Two sprung struts throw the rocker of a hand-operated isolator from one stop to the other. Needed here is the inner half of a strut: it carries one end of the spring, slides in the other half and pushes on the rocker.

- Rocker's nose: a 2 mm round bar, 6.3 mm long, square to the strut, held by a 1.3 mm web on its far side. The strut rocks 19.3° each way on it.
- Other half: a guide tube with a 2.6 mm bore that narrows to 2.3 mm. Its mouth is 8 mm from the nose's centre at rest and 2.7 mm at the shortest; its bore ends 16 mm from the nose's centre at the shortest.
- Spring: 7 mm outside, 5 mm inside, 20 N at rest and 47 N at most; it ends 2.1 mm from the nose's centre.
- 7.4 mm of height across the strut.
- The rocker is pressed on sideways, along the nose.
- Greased, 100,000 a year.

Like a knife edge, the joint with the rocker only ever pushes, so a groove does for a bearing. It has a 1.05 mm radius for the 1 mm nose and wraps just past half round, which leaves the web free through the full 19.3°. The block that carries it is 5.6 mm long: 47 / (2 x 5.6) is about 4 MPa, light work for greased acetal.

The spring seats on a 7 mm flange, which clears the 7.4 mm height. Force goes straight from flange to groove, so the rod itself only guides and can be thin: 2.4 mm, tapering with the draft to suit the tube.

It reaches 14.3 mm from the nose's centre. That keeps 6.3 mm inside the tube at rest, and stops 1.7 mm short of the bore's end when the strut is shortest. A 0.3 mm chamfer helps it in.

The part is injection moulded, pulled along the rod and parted at the spring's seat.

CAD program (build123d, mm):

```python
"""Strut rod."""

from build123d import *

DRAFT = 0.6
PLAY = 0.1
WALL = 2
CUT = Mode.SUBTRACT
THROW = 75
HOUSING_Z = 10.5
MECH_Z = HOUSING_Z + WALL
TRAY_Z = 22
ROCKER_Z = TRAY_Z - PLAY - WALL
CAM_Z = (MECH_Z + ROCKER_Z) / 2
CAM_R = 9.5
SWING = 34
ROCKER_R = 27.6
NOSE_R = 1
SLEEVE_SEAT = 3.2
ROD_D = 2.4
ROD_SEAT = 2.1
GUIDE_L = 12.2
TRUNNION, NOSE = Vector(CAM_R, 0, CAM_Z).rotate(Axis.Z, THROW / 2), Vector(ROCKER_R, 0, CAM_Z).rotate(Axis.Z, -SWING / 2)
STRUT = NOSE - TRUNNION
TOGGLE_SPRING = {"wire": 1, "outer": 7, "active_coils": 8, "free_length": 22,
                 "fitted_length": round(STRUT.length - SLEEVE_SEAT - ROD_SEAT, 2)}  # 20 N at rest, 47 N in line


def drafted(sketch, z0, z1, mode=Mode.ADD, taper=DRAFT):
    """Extrudes a sketch from height z0 to z1, up or down, narrowing by the draft."""
    solids = [Solid.extrude(face, (0, 0, abs(z1 - z0))) for face in sketch.faces()]
    if taper:
        solids = [solid.draft(solid.faces().sort_by(Axis.Z)[1:-1], Plane.XY, taper) for solid in solids]
    add([Pos(0, 0, z0) * (solid if z1 > z0 else solid.mirror(Plane.XY)) for solid in solids], mode=mode)


def pad(length, width, radius, z0, z1, mode=Mode.ADD, at=((0, 0),), taper=DRAFT):
    """Drafted pads or pockets with round corners."""
    with BuildSketch() as outline:
        with Locations(*at):
            RectangleRounded(length, width, radius)
    drafted(outline.sketch, z0, z1, mode, taper)


def post(diameter, z0, z1, mode=Mode.ADD, at=((0, 0),), taper=DRAFT):
    """Drafted round bosses or holes."""
    with BuildSketch() as outline:
        with Locations(*at):
            Circle(diameter / 2)
    drafted(outline.sketch, z0, z1, mode, taper)


with BuildPart() as rod:
    post(TOGGLE_SPRING["outer"], NOSE_R / 2, ROD_SEAT, taper=0)
    pad(4 * NOSE_R, TOGGLE_SPRING["outer"] - 1.4, 0.3, ROD_SEAT, -2 * PLAY, taper=0)
    post(ROD_D, ROD_SEAT, ROD_SEAT + GUIDE_L)
    chamfer(rod.edges().group_by(Axis.Z)[-1], 0.3)
    Cylinder(NOSE_R + PLAY / 2, 2 * TOGGLE_SPRING["outer"], rotation=(90, 0, 0), mode=CUT)

result = rod.part
```
